A delivery robot has an emergency stop button on its back, where trolleys and bags brush past. This piece sits under the button and guards it from the side, so that it is pressed only on purpose.

- Button: 22 mm barrel to IEC 60947-5-1 (hole 22.3 +0.4), thread 16 long, flange 29 across and 4 thick. Its head is 32 across and lies 9 to 20.5 above the flange's underside.
- The barrel also passes a 3.5 mm panel and takes a 5 mm nut.
- A palm must still strike the button, and fingers must be able to twist it free.
- A push of 100 N on the button goes through this piece into the panel.
- At most 60 across.
- Needed: 3,000 a year.

Thread length sets the floor: 16 less 3.5 of panel and 5 of nut leaves 7.5 mm, and I use 2. The button's flange bears on it over about 256 mm², so 100 N gives only 0.4 MPa.

The shape is a cup moulded in polycarbonate, which is tough enough for a thin rim that gets hit. Its wall is 2 mm. It widens from 57 at the foot to 60 at the rim, a 6 degree flare that frees it from the mould inside and out.

The rim stands 14 above the panel and the button's top 22.5. The rim therefore covers the lower part of the head, while 8.5 mm stands proud for a palm. About 11.7 mm stays free round the head, and 12 at the rim's edge. Twisting it free needs that much: once pressed, the head can sit 5 mm lower, with only 3.5 mm above the rim, so a fingertip some 12 mm thick has to reach in beside it. The collar therefore takes all of the 60 mm it may; at 50 across, the rim would leave only 7 mm, 5 too few. The hole is 22.7, the top of the standard's range, and the two edges at the floor are rounded by 1.5.

The model, in FreeCAD:

```python
"""Stop collar."""

import math
import FreeCAD as App
import Part
from FreeCAD import Vector

STOP_HOLE = 22.7
COLLAR_D, COLLAR_H, COLLAR_WALL = 60, 14, 2  # the rim leaves 12 beside the button's head for a fingertip


def slope(angle):
    return math.tan(math.radians(angle))


def cone(start, way, diameter, length, draft):
    """A solid cone that widens from its start by the draft."""
    return Part.makeCone(diameter / 2, diameter / 2 + length * slope(draft), length, start, way)


def collar_cone(depth):
    return cone(Vector(0, 0, depth), Vector(0, 0, 1), COLLAR_D - 2 * depth - 2 * (COLLAR_H - depth) * slope(6), COLLAR_H, 6)


collar = collar_cone(0).cut(collar_cone(COLLAR_WALL))
rounds = [e for e in collar.Edges if e.CenterOfMass.z < COLLAR_WALL + 1]
collar = collar.makeFillet(1.5, rounds)
collar = collar.cut(Part.makeCylinder(STOP_HOLE / 2, COLLAR_WALL))

result = collar
Part.show(result)
```
